A 12 V battery of 6 kg must stay put on the equipment tray of an off-road vehicle.

- The battery is 181 mm long, 77 wide and 167 high. Its top edges are chamfered by 2 mm, which clears the inner radius of a fold.
- Its terminals stand on top, 70 mm either side of the middle and 26 mm towards one long side. One carries a fuse block 22 mm square.
- Two long M6 screws reach down into threads in the tray, one beside each long side, 42 mm from the middle.
- Bumps throw the battery about with 3 g, upward and lengthwise too.
- The holder must come off from above when the battery is changed.
- 50 holders a year.

The screws stand beside the long sides and can only pull down. Something must also stop the battery from sliding lengthwise. One cross-shaped piece, laser-cut and folded from 2 mm S235, pulls the battery down and ties its top lengthwise to the screws. That isn't enough for the second task: the battery's foot needs stops as well.

Its 40 mm wide bar lies across the battery and takes the two screws in 6.6 mm holes. At 3 g the battery lifts with about 180 N. Spread over its 77 mm width, that bends the bar to about 75 MPa.

Two arms run lengthwise and end in lips, folded down 22 mm over the battery's ends with 0.5 mm of play at each. The arms are only 24 mm wide, so they pass the fuse block with 3 mm to spare.

The strap alone doesn't hold the battery lengthwise. It stands on two slender screws, 167 mm above the tray, and leaves the battery's foot to friction. If that gives way, 3 g puts 90 N on each screw: it sways by 2.6 mm at least, and bends to about 700 MPa at its thread, where an 8.8 screw yields at 640. So I ask the tray's designer for a stop at each end of the battery's foot: an aluminium angle 20 x 20 x 3, 40 mm long, 0.5 mm off the battery, its flat leg pointing away from it, on two M6 x 10 screws tapped into the tray. Even without friction, a stop then takes half of the 180 N at the foot and a lip the other half at the top. That leaves 45 N on each long screw, which sways by 1.3 mm and bends to about 350 MPa. The vehicle mustn't drive without these stops.

The strap is tumbled to take the burrs off, since hands reach in here, and powder-coated. Two screws release it.

The part in build123d (millimetres):

```python
"""Buffer strap. A cross that two long screws draw down on the battery; its lips shut in the battery's ends."""

from build123d import *

SKIN_T = 2
BUFFER = (181, 77, 167)
STRAP_W = 40
STRAP_SCREWS = [Pos(0, s * (BUFFER[1] / 2 + 3.5), BUFFER[2] + SKIN_T) for s in (1, -1)]


def outline(points, plane=Plane.XY, radii=None):
    """A closed outline on a plane; radii: {index of a corner: its radius}."""
    with BuildSketch(plane) as sketch:
        with BuildLine():
            Polyline(*points, close=True)
        make_face()
        for k, radius in (radii or {}).items():
            fillet(sketch.vertices().sort_by_distance((*points[k], 0))[0], radius)
    return sketch.sketch


def mirrored(half):
    """The points of a half outline, and back again on the other side of its second axis."""
    return [*half, *((-a, b) for a, b in reversed(half) if a)]


def wall(plane, points, t, radii=None):
    """A flat wall of sheet, from the plane up."""
    extrude(outline(points, plane, radii), amount=t, dir=plane.z_dir)


def bend(plane, a, b, angle, t):
    """The bend along the edge a-b of a wall that lies to the right of it. The inner radius is t, and a positive angle folds up. Gives the plane of the flange: x along the edge from a, y outward."""
    start, end = plane.from_local_coords(a), plane.from_local_coords(b)
    way = (end - start).normalized()
    axis = Axis(start + plane.z_dir * (2 * t if angle > 0 else -t), way if angle > 0 else -way)
    revolve(Face(Wire.make_polygon([start, end, end + plane.z_dir * t, start + plane.z_dir * t])), axis, abs(angle))
    return Plane(axis.position + (start - axis.position).rotate(axis, abs(angle)), way, plane.z_dir.rotate(axis, abs(angle)))


plane, x, y, arm, half = Plane.XY.offset(BUFFER[2]), BUFFER[0] / 2 + 0.5 - SKIN_T, BUFFER[1] / 2 + 14, 12, STRAP_W / 2
with BuildPart() as strap:
    wall(plane, mirrored([(-half, -y), (-half, -arm), (-x, -arm), (-x, arm), (-half, arm), (-half, y)]), SKIN_T)
    for s in (1, -1):
        wall(bend(plane, (s * x, s * arm), (s * x, -s * arm), -90, SKIN_T), [(0, 0), (0, 20), (2 * arm, 20), (2 * arm, 0)], SKIN_T)
    with Locations(*STRAP_SCREWS):
        Hole(3.3, 3)

result = strap.part
```
